This piston drives one jaw of a gripper in a 40 mm anodised bore, with up to 8 bar on either side, or 1005 N. Its datum is the face toward the rod, clamped against a disc; there the rod's 9.96 mm spigot enters by 5 mm with a 10 x 1.5 mm O-ring, an M6x25 screw comes from the far side, a 34 x 24 x 3 mm ring magnet must sit round the piston, and a separate guide ring runs in the 3.1 mm next to the disc. It also carries a 40 x 32 x 3 mm compact seal and, toward the cap, a rubber ring as a stop, 29.8 mm across, 23 mm inside and 2 mm thick; the cap stands 13 mm from the datum at the end of travel, hollowed 14 mm wide and 6 mm deep, and air enters through the wall over the last 3 mm before it, where the bore widens to 41.2 mm. Switches outside sense the magnet; 1600 a year.

Everything here fights for length, so the piston is a stack of short steps, 12 mm in all. A 23.9 mm hub, 3.1 mm long, centres the magnet. Two 1.5 mm lands hold the seal between them in a groove 3.3 mm wide with a 32 mm floor. At 39.4 mm the lands stay 0.3 mm off the bore, because the guide ring does the guiding.

Toward the cap a 34 mm nose leaves a ring of space over 3 mm wide, so entering air spreads round it at once. Its face has a 1 mm recess for the stop. The screw's head stands on that recess's floor and dips into the cap's hollow.

The rod's socket is 5.5 mm deep, with a wider step 2 mm deep that squeezes the O-ring by about a fifth. A 5.5 mm web takes the screw. Non-magnetic 303 stainless lets the switches see the magnet, and hub, lands and socket are turned in one chucking.

The part in CadQuery (millimetres):

```python
"""Piston. Origin: the hub's face toward the rod. The nose leaves a ring of air at the port."""

import cadquery as cq

BORE, STROKE = 40, 40
LEAD_IN = 0.3
FLOOR_X = -2.5  # the bore's floor at the rod's end, from the middle of the gripper
CAP_FACE_X = 60
CAP_T = 5
CAP_X = CAP_FACE_X - CAP_T
CLEAR_D = 6.6
SPIGOT_D = 10
PISTON_SPIGOT_L = 7.5
SPIGOT_GAP = 0.5
DAMPER_D = 30
DAMPER_T = 2
DAMPER_SEAT = 1
NOSE_D, LAND_D, LAND_W = 34, 39.4, 1.5
CARRIER_T = 3.5
MAGNET_BORE = 24
MAGNET_T = 3
MAGNET_PLAY = 0.1
SEAL_ROOT_D = 32
SEAL_GROOVE_W = 3.3
ORING_GAP = 1.2
ORING_GROOVE_W = 2
HUB_L = MAGNET_T + MAGNET_PLAY
CARRIER_X = FLOOR_X + STROKE + DAMPER_T - DAMPER_SEAT
PISTON_X = CARRIER_X + CARRIER_T
PISTON_T = CAP_X - (DAMPER_T - DAMPER_SEAT) - PISTON_X
PISTON_SOCKET = PISTON_SPIGOT_L - (CARRIER_T - DAMPER_SEAT) + SPIGOT_GAP


def seat(z, d, depth, into=1, lead=LEAD_IN):
    """A flat-bottomed seat from height z, with its lead-in; into is 1 to go up, -1 to go down."""
    return (
        cq.Workplane("XZ", origin=(0, 0, z))
        .polyline([(0, 0), (d / 2 + lead, 0), (d / 2, into * lead), (d / 2, into * depth), (0, into * depth)])
        .close()
        .revolve(360, (0, 0, 0), (0, 1, 0))
    )


groove = HUB_L + LAND_W
land = (
    cq.Workplane("XY", origin=(0, 0, HUB_L))
    .circle(LAND_D / 2)
    .extrude(2 * LAND_W + SEAL_GROOVE_W)
    .edges("%CIRCLE")
    .chamfer(LEAD_IN)
)
hub = (
    cq.Workplane("XY")
    .circle((MAGNET_BORE - MAGNET_PLAY) / 2)
    .extrude(HUB_L)
    .faces("<Z")
    .edges()
    .chamfer(LEAD_IN)
)
nose = (
    cq.Workplane("XY", origin=(0, 0, groove))
    .circle(NOSE_D / 2)
    .extrude(PISTON_T - groove)
    .faces(">Z")
    .edges()
    .chamfer(LEAD_IN)
)
seal_groove = (
    cq.Workplane("XY", origin=(0, 0, groove))
    .circle(BORE / 2)
    .circle(SEAL_ROOT_D / 2)
    .extrude(SEAL_GROOVE_W)
)

piston = (
    land.union(hub)
    .union(nose)
    .cut(seal_groove)
    .cut(seat(0, SPIGOT_D + 2 * ORING_GAP, ORING_GROOVE_W))
    .cut(seat(ORING_GROOVE_W, SPIGOT_D, PISTON_SOCKET - ORING_GROOVE_W))
    .cut(seat(PISTON_T, DAMPER_D, DAMPER_SEAT, into=-1))
    .cut(cq.Workplane("XY").circle(CLEAR_D / 2).extrude(PISTON_T))
)

result = piston
```
